Seal the edge of a rotor cover in a centrifuge, and supply the spring force that keeps the cover's twist lock in its pockets.

With radii from the axis and heights from the bench: the cover's edge is 1 mm sheet, level, with an 80.5 mm radius and its top at z = 195 when locked. The rotor offers a flat ledge at z = 191, from a radius of 79 to 82.5 mm. There a wall rises to z = 196. The seal must stay on the cover when this is taken off, and come off by hand for cleaning.

At 12,700 rpm each gram of the seal pulls outward with about 145 N. It meets sample liquid and ethanol, and is autoclaved at 121 °C for 20 minutes. We use 4,000 a year.

Steam at 121 °C and ethanol point to EPDM, and a closed ring with a lip and a slot is a plain rubber moulding.

A slot 1 mm high and 2 mm deep takes the cover's edge. The ring has to be stretched over it, so it holds without glue and still comes off for cleaning.

Below the slot a lip slopes down and inward. Free, it would reach z = 190.3, which is 0.7 mm below the ledge. Locking the cover bends it up by that amount. A bent lip gives a soft, steady push over this travel, where a solid ring would turn small height errors into large forces.

Rubber alone cannot carry 145 N per gram. The ring's outside radius is therefore 82.3 mm, only 0.2 mm inside the rotor's wall. At speed it leans on that wall and is held there. The top stands at z = 196.2, just above the wall's edge.

The model, in FreeCAD:

```python
"""Rotor lid seal."""

import math

import FreeCAD as App
import Part
from FreeCAD import Vector

LEDGE_R, LEDGE_Z = 82.5, 191  # seat of the lid's seal, which the rim backs at speed
COVER = [(16, 185), (30, 185), (66, 195), (80.5, 195)]  # top face of the rotor lid


def outline(points):
    """A closed face on the XZ plane through (x, z) or (x, z, corner radius)."""
    corners = [Vector(p[0], 0, p[1]) for p in points]
    arcs = []
    ends = []  # where the outline enters and leaves each corner
    for i, point in enumerate(points):
        corner = corners[i]
        if len(point) == 2:
            arcs.append(None)
            ends.append((corner, corner))
            continue
        radius = point[2]
        back = (corners[i - 1] - corner).normalize()
        ahead = (corners[(i + 1) % len(corners)] - corner).normalize()
        half = back.getAngle(ahead) / 2
        length = radius / math.tan(half)
        start, end = corner + back * length, corner + ahead * length
        middle = corner + (back + ahead).normalize() * (radius / math.sin(half) - radius)
        arcs.append(Part.Arc(start, middle, end).toShape())
        ends.append((start, end))

    edges = []
    for i, arc in enumerate(arcs):
        if arc:
            edges.append(arc)
        edges.append(Part.LineSegment(ends[i][1], ends[(i + 1) % len(ends)][0]).toShape())
    return Part.Face(Part.Wire(edges))


def make_round(profile):
    return outline(profile).revolve(Vector(0, 0, 0), Vector(0, 0, 1), 360)


r, z = COVER[-1]
lip = [(r + 0.2, z - 2), (r - 1.3, LEDGE_Z - 0.2, 0.3), (r - 0.4, LEDGE_Z - 0.9, 0.4), (LEDGE_R - 0.2, z - 2, 1)]

result = make_round([(r - 2, z), (r, z), (r, z - 1), (r - 2, z - 1), (r - 2, z - 2), *lip, (LEDGE_R - 0.2, z + 1.2, 0.8), (r - 2, z + 1.2)])
Part.show(result)
```
